Rear of two plates that clamp a robotic hand's drives, 35 mm apart. Coordinates (y toward thumb, z up, mm) start 0.7 mm below the middle finger's root.

- M2 screws, heads flush: finger drives (±54.3,−10) (±31.4,−8) (±11.5,−6.8); thumb drive (31.4,−39.5) (8.5,−37.5); spacer (−50.8,−45) (−50,−55); pivot bar (8.3,−84) (23.9,−85.3); wrist block (±23,−91) (±8,−91) (−23,−85) (−8,−85).
- M2 threads: circuit board (−30,−22) (26.5,−17) (−14,−70) (12,−54); cover (±49,−7.5) (−33,−76) (24.5,−76).
- Grommets, 9 mm hole, 3 mm panel: (43,−39) (−3,−39) (−37,−39) (22,−9.5) (20.5,−67).
- Drive ends reach 0.4 mm past the gap: 19.6×16.2 at (0,−17.2) (±41.9,−19.3); 13.6×17 at (20.9,−27.8). All but the first lean 5°, tops outward. Just under each finger drive's end, two M2 screw heads, 2 mm high, reach 0.2 mm past the gap.
- The block's top, z −82 for y<1 and −89 beyond, must locate the hand.

Below z −49, y>33 is the thumb's. Grip load 5 kg; 80 yearly.

The grommets settle the thickness at 3 mm. In that, 2 mm counterbores sink the M2 heads and leave 1 mm under them. I mill it from 6061-T6, black anodised: light, and easily tapped for the board and cover.

The inner face has four shallow seats, 0.5 mm deep, for drive ends that reach in 0.4 mm. They keep a finger drive within 0.3 mm sideways while its screws are fitted, and the thumb's within 0.8 mm. Up and down a drive has over 1 mm free each way before it meets the seat's rounded corners, so there the screws set each drive's place.

Two ledges stand 2 mm out from the same face and rest on the wrist block's two levels. They bring the wrist holes into line as the hand is lowered. They also make the plate 5 mm thick overall, so it comes from 10 mm stock, inner face first.

The top edge is an arch under the finger roots, and the thumb side is cut back to y 32 to clear its sweep. Three pockets in the outer face, 1.4 mm deep, save weight between the holes and leave a 1.6 mm floor, or 1.1 mm where they cross a seat.

CAD program (build123d, mm):

```python
"""Back plate. Its x and y are the hand's y and z; its own z runs outward from 0 at the inner face."""

import math
from functools import cache
from build123d import *

FAN, ROOT_PITCH, OUTER_ROOT_Z, MIDDLE_ROOT_Z = 5, 43.5, -1.5, 0.7
THUMB_ROOT = (18.2, 19.3, -46)
WIDTH = 27.5
DEPTH = 19.6
NOSE = 8.8
SEAM = 6.2
PAD = WIDTH / 2
LUG_Y = 11.5
LUG_Z = 8.5
HUB_FACE = 16
PLATE_T, PLATE_GAP, LET_IN, PLATE_BEVEL = 3, 35, 0.4, 0.5
FRONT = LET_IN - NOSE
BACK = FRONT + PLATE_GAP
CENTRE_X = (FRONT + BACK) / 2
PALM_TOP, SHOULDER, LOBE = -0.1, (57.4, -3.5), (53.5, -48)
WRIST_Z, WRIST_Y = -95, 28
HEEL, WAIST = (-50.9, -78), (-29.6, -87.6)
CUT_OUT = (-17.3, 1, -36.3)  # inner, upper and lower edge, from the thumb's root
BACK_EDGE = 12.9  # of the back plate beside the thumb, from the thumb's root
BACK_POCKETS = [(-44, 7, -66, -46), (-26, 11, -31, -13), (32, 51, -31, -14)]
POCKET_FLOOR, POCKET_R = 1.2, 5.5
BLOCK_HIGH = 13
BLOCK_LOW = 6
LEDGE = 2  # how far the plates' ledges stand out over the block
LEDGES = [(y0, y1, WRIST_Z + top, WRIST_Z + top + 1.5) for y0, y1, top in ((-26, -8, BLOCK_HIGH), (8, 20, BLOCK_LOW))]
WRIST_SCREWS = [(y, WRIST_Z + 4) for y in (-23, -8, 8, 23)] + [(y, WRIST_Z + 10) for y in (-23, -8)]
SPACER_AT = (-50.4, -50)
SPACER_PITCH = 10
BAR_T = 5
BAR_SCREWS = (-7.6, 8)
COVER_SCREWS = [(-49, -7.5), (49, -7.5), (-33, -76), (24.5, -76)]
MAIN_SCREWS = [(-30, -22), (26.5, -17), (-14, -70), (12, -54)]
GROMMETS = {"index": (43, -39), "middle": (-3, -39), "ring": (-37, -39), "thumb": (22, -9.5), "carrier": (20.5, -67)}
GROMMET_HOLE = 9
METRIC = {1.6: (0.35, 1.8, 3, 1.5), 2: (0.4, 2.2, 3.8, 1.5), 3: (0.5, 3.4, 5.5, 2.5), 6: (1, 6.6, 10, 5)}
COUNTERBORE = 4
HEAD_H = 2
Z = Vector(0, 0, 1)
ROOTS = {"index": Pos(0, ROOT_PITCH, OUTER_ROOT_Z) * Rot(-FAN, 0, 0), "middle": Pos(0, 0, MIDDLE_ROOT_Z), "ring": Pos(0, -ROOT_PITCH, OUTER_ROOT_Z) * Rot(FAN, 0, 0)}
THUMB = Pos(THUMB_ROOT) * Rot(-FAN, 0, 0)
ROOT_DRIVES = {name: root * Pos(0, 0, -HUB_FACE) for name, root in ROOTS.items()} | {"thumb": THUMB * Pos(0, 0, HUB_FACE) * Rot(0, 180, 0)}
SPACER = Pos(CENTRE_X, *SPACER_AT) * Rot(FAN, 0, 0)


def on_plate(frame, y, z):
    """A point of a frame, as it lies on the palm's plates."""
    return tuple((frame * Pos(0, y, z)).position)[1:]


LUG_SCREWS = [on_plate(frame, y, LUG_Z) for frame in ROOT_DRIVES.values() for y in (-LUG_Y, LUG_Y)]
FRAME_SCREWS = LUG_SCREWS + [on_plate(SPACER, 0, s * SPACER_PITCH / 2) for s in (-1, 1)] + [on_plate(THUMB, y, CUT_OUT[2] - BAR_T / 2) for y in BAR_SCREWS]


def layer(sketch, z0, z1, mode=Mode.ADD):
    extrude(Pos(0, 0, z0) * sketch, z1 - z0, dir=Z, mode=mode)


def cut(sketch, z0, z1):
    layer(sketch, z0, z1, Mode.SUBTRACT)


@cache
def discs(d, *centres):
    with BuildSketch() as s:
        with Locations(*(centres or [(0, 0)])):
            Circle(d / 2)
    return s.sketch


def patch(x0, x1, y0, y1, r=0):
    with BuildSketch() as s:
        with Locations(((x0 + x1) / 2, (y0 + y1) / 2)):
            Rectangle(abs(x1 - x0), abs(y1 - y0))
        if r:
            fillet(s.vertices(), r)
    return s.sketch


def round_corners(s, corners):
    for r in sorted({c[2] for c in corners if len(c) == 3}):
        fillet([v for v in s.vertices() if any(c[2:] == (r,) and math.dist(c[:2], (v.X, v.Y)) < 0.01 for c in corners)], r)


def figure(*corners):
    """A polygon, anticlockwise; a third number rounds that corner."""
    with BuildSketch() as s:
        Polygon(*[c[:2] for c in corners], align=None)
        round_corners(s, corners)
    return s.sketch


def arched(*corners):
    """A plate's outline: these corners from the little finger's side round to the thumb's, under the arch of the finger roots."""
    y, z = SHOULDER
    with BuildSketch() as s:
        with BuildLine():
            Polyline((-y, z), *[c[:2] for c in corners], (y, z))
            ThreePointArc((y, z), (0, PALM_TOP), (-y, z))
        make_face()
        round_corners(s, [(-y, z, 3), (y, z, 3), *corners])
    return s.sketch


def plate(p, thumb_side, inner, noses):
    """inner: the height of the face toward the drives, whose ends are let into it. Its ledges stand on the mounting block, with the screw holes in line."""
    outer, inward = PLATE_T - inner, 1 if inner else -1
    layer(arched((*HEEL, 18), (*WAIST, 10), (-WRIST_Y, WRIST_Z), (WRIST_Y, WRIST_Z), *thumb_side, (*LOBE, 8)), 0, PLATE_T)
    if inner:
        chamfer(p.edges().group_by(Axis.Z)[0], PLATE_BEVEL)
    chamfer(p.edges().filter_by_position(Axis.Z, inner, inner).sort_by(Axis.Y)[0], PLATE_BEVEL)
    for ledge in LEDGES:
        layer(patch(*ledge), *sorted((inner, inner + LEDGE * inward)))
    cut(discs(METRIC[2][1], *FRAME_SCREWS, *WRIST_SCREWS), 0, PLATE_T)
    cut(discs(COUNTERBORE, *FRAME_SCREWS, *WRIST_SCREWS), *sorted((outer, outer + HEAD_H * inward)))
    for name, frame in ROOT_DRIVES.items():
        half, top = 7.5 if name in noses else DEPTH / 2 + 0.1, SEAM + 3.2
        corners = [(*on_plate(frame, y, z), 3.2) for y, z in ((-half, -PAD - 1), (half, -PAD - 1), (half, top), (-half, top))]
        cut(figure(*corners[::-1] if name == "thumb" else corners), *sorted((inner, inner - (LET_IN + 0.1) * inward)))


with BuildPart() as p:
    plate(p, [(*on_plate(THUMB, BACK_EDGE, CUT_OUT[1]), 3.5)], 0, ["thumb"])
    cut(discs(2, *MAIN_SCREWS, *COVER_SCREWS), 0, PLATE_T)
    cut(discs(GROMMET_HOLE, *GROMMETS.values()), 0, PLATE_T)
    for pocket in BACK_POCKETS:
        cut(patch(*pocket, POCKET_R), POCKET_FLOOR + LET_IN, PLATE_T)

result = p.part
```
